Thirty times a year, the right-hand gear housing of a sewer crawler needs closing against grit, knocks and 2 m of water. The housing is 221 mm long, with a flat top 40.5 mm wide and an outer bevel that falls away at 30 degrees for 17.3 mm, its front corner cut back 11 mm at the free edge; a gasket held at 2.3 mm lies on both faces, and gear-pin caps stand 2.0 mm above the top and must be kept in. M3 threads lie 12.5, 89, 135 and 211.5 mm from the front end, in one row 35.5 mm inboard of the bevel's upper edge and another 13 mm down the bevel, and the wall of the smallest pipe passes 7.6 mm from the bevel's outer edge. The hull stands against the housing's inboard side, 6.9 mm higher than the top; the gear case is sealed against the housing's rear end and rises past the cover over the inboard 33 mm.

The cover has to follow two faces at 30°, press a gasket evenly and stay thin, because the pipe wall is close. One sheet with one bend does this without a joint. A milled cover would waste most of its block.

I use stainless 316, 2.5 mm thick, laser cut and bent to a 2.7 mm inner radius. It resists sewage and scraping. With the 2.3 mm gasket the outer edge still clears the pipe by about 4 mm.

Measured along each face, the sheet stops 0.5 mm short of the housing's long edges, which clears the hull inboard and leaves less to catch outboard. Its front corner is cut to follow the housing's. Eight plain 3.4 mm holes take M3 button screws, whose low heads suit the small clearance.

The sheet is 220.5 mm long and ends 0.5 mm short of the housing's rear end, to clear the gear case. Flush with that end, it would hold the case off its seal if cut slightly long, or if set back by the 0.2 mm that its screw holes allow.

The underside lies 0.3 mm above the pin caps, so it holds them in without lifting off its gasket. Water at 2 m presses with about 0.02 MPa × 220.5 × 57 mm = 250 N, which the housing's rim carries.

The model, in CadQuery:

```python
"""Right cover, placed as on its housing: y runs back from the front end at y = 55, the housing's top is at z = 28, and the bevel falls away from x = -12 towards -x."""

import math
import cadquery as cq

CLEAR = {2: 2.4, 3: 3.4, 4: 4.5, 5: 5.5, 6: 6.6}
GASKET_GAP = 2.3
AXLE_PITCH = 82
AXLES = [85 + k * AXLE_PITCH for k in range(3)]
HOUSE_FRONT = 55
BODY_REAR = 276
HOUSE_IN = 28.5
HOUSE_OUT = 27
HOUSE_H = 28
BEVEL_A, BEVEL, NOSE_CUT = 12, 30, 11
SKIN_T, SKIN_INSET = 2.5, 0.5
REAR_GAP = 0.5  # to the gear case, so that the cover can't hold it off its seal
COVER_SCREW_A, COVER_SCREW_RUN = 23.5, 13  # a row on the top and a row down the bevel
COVER_SCREW_Y = [AXLES[1] + k for k in (-99.5, -23, 23, 99.5)]  # the middle ones stand between two gears


def bevel_face(lift=0):
    """The bevel of a side housing, from the edge where it leaves the top face."""
    slope = math.radians(BEVEL)
    normal = cq.Vector(-math.sin(slope), 0, math.cos(slope))
    return cq.Plane(
        origin=cq.Vector(-BEVEL_A, 0, HOUSE_H) + normal * lift,
        xDir=(math.cos(slope), 0, math.sin(slope)),
        normal=normal,
    )


BEVEL_RUN = (HOUSE_OUT - BEVEL_A) / math.cos(math.radians(BEVEL))


def skin(lift, thickness, radius, hole):
    """A sheet that follows a housing's top and bevel, so far above them, bent on that inner radius."""
    start, bend = HOUSE_IN - SKIN_INSET, math.tan(math.radians(BEVEL / 2))
    rear = BODY_REAR - REAR_GAP

    def face(up):
        end = bevel_face(up).toWorldCoords((SKIN_INSET - BEVEL_RUN, 0, 0))
        return [(start, HOUSE_H + up), (-BEVEL_A - up * bend, HOUSE_H + up), (end.x, end.z)]

    under, over = face(lift), face(lift + thickness)
    sheet = (
        cq.Workplane("XZ", origin=(0, rear, 0))
        .polyline(under + over[::-1])
        .close()
        .extrude(rear - HOUSE_FRONT)
    )
    for (x, z), r in ((under[1], radius), (over[1], radius + thickness)):
        middle = (x, (HOUSE_FRONT + rear) / 2, z)
        sheet = sheet.edges("|Y").edges(cq.selectors.NearestToPointSelector(middle)).fillet(r)

    nose = (
        cq.Workplane(bevel_face(-1))
        .polyline(skin_nose() + [(-BEVEL_RUN, HOUSE_FRONT)])
        .close()
        .extrude(lift + thickness + 2)
    )
    return (
        sheet.cut(nose)
        .copyWorkplane(cq.Workplane("XY", origin=(0, 0, HOUSE_H + lift + thickness)))
        .pushPoints([(COVER_SCREW_A, y) for y in COVER_SCREW_Y])
        .hole(hole)
        .copyWorkplane(cq.Workplane(bevel_face(lift + thickness)))
        .pushPoints([(-COVER_SCREW_RUN, y) for y in COVER_SCREW_Y])
        .hole(hole)
    )


def skin_nose():
    """The cut front corner of cover and gasket, along the bevel and y."""
    return [(-0.5, HOUSE_FRONT), (-BEVEL_RUN, HOUSE_FRONT + NOSE_CUT)]


COVER_BEND = 2.7

result = skin(GASKET_GAP, SKIN_T, COVER_BEND, CLEAR[3])
```
